After a fault, hot gas leaves the exhaust chamber of our pole-top fuse through three slots, about 120 mm² in all. The line worker stands on the ground with a pole. Design the outlet that turns this gas straight down and releases it clear of the fuse's sand case, whose lowest corner is about level with the joint described here.

The chamber leans 25° from vertical. It ends in a face tilted 12.5°, halfway between its own axis and the vertical, and is 28.6 mm across outside. Take the centre of that face as datum. A round stub, 23.2 mm in diameter, points vertically down from it and ends 5 mm below the face, measured square to it. Both are moulded in glass-filled polyester. Nothing may hang more than 80 mm below the datum.

The outlet sees gas only for moments, but rain and sun for 30 years. Quantity: 20,000 a year.

Turning the gas down takes only a short straight pipe, since the joint's tilted face already makes up the 25° lean. I mould it in the same flame-retardant, glass-filled polyester as the chamber, so both parts move alike with temperature.

The top is cut at 12.5° and starts 28.6 mm across, flush with the chamber. Its socket slips over the stub with about 0.15 mm all round for epoxy. The socket runs 9 mm down the axis, because the tilted stub reaches 7.7 mm on its long side.

The pipe is 54 mm long, so it opens well below the sand case. Below the socket the bore widens from 23.4 to 32.2 mm. The gas meets no narrowing, and the mould's core draws out through the mouth. A second, short core forms the socket from above. The outside widens too, to 37.4 mm, which keeps the wall between 2.2 and 3.4 mm.

CAD program (build123d, mm):

```python
"""Spout."""

from build123d import *

LEAN = 25
BOND = 0.15
STUB_L = 5
ELBOW_Z, EXHAUST_D, SPOUT_L, SPOUT_D = -196, (28.6, 35), 54, 37.4
STUB_D = 23.2
SPOUT_WALL = 2.6


def outline(corners):
    with BuildSketch() as sketch:
        Polygon(*[c[:2] for c in corners], align=None)
        for x, y, radius in (c for c in corners if len(c) > 2):
            fillet(sketch.vertices().sort_by_distance((x, y))[0], radius)
    return sketch.sketch.face()


def spun(corners):
    """A body of revolution about z from corners (r, z)."""
    return Solid.revolve(Plane.XZ * outline(corners), 360, Axis.Z)


MITRE = Location((0, 0, ELBOW_Z), (0, -LEAN / 2, 0))
SPOUT = Location((0, 0, ELBOW_Z), (0, -LEAN, 0))

top, mouth = EXHAUST_D[0] / 2, SPOUT_D / 2
with BuildPart() as part:
    add(spun([(STUB_D / 2 + BOND + 0.07, 5), (top - (mouth - top) * 5 / SPOUT_L, 5), (mouth, -SPOUT_L), (mouth - SPOUT_WALL, -SPOUT_L), (STUB_D / 2 + BOND - 0.07, -STUB_L - 4)]))
    split(bisect_by=Plane(SPOUT.inverse() * MITRE), keep=Keep.BOTTOM)

result = part.part
```
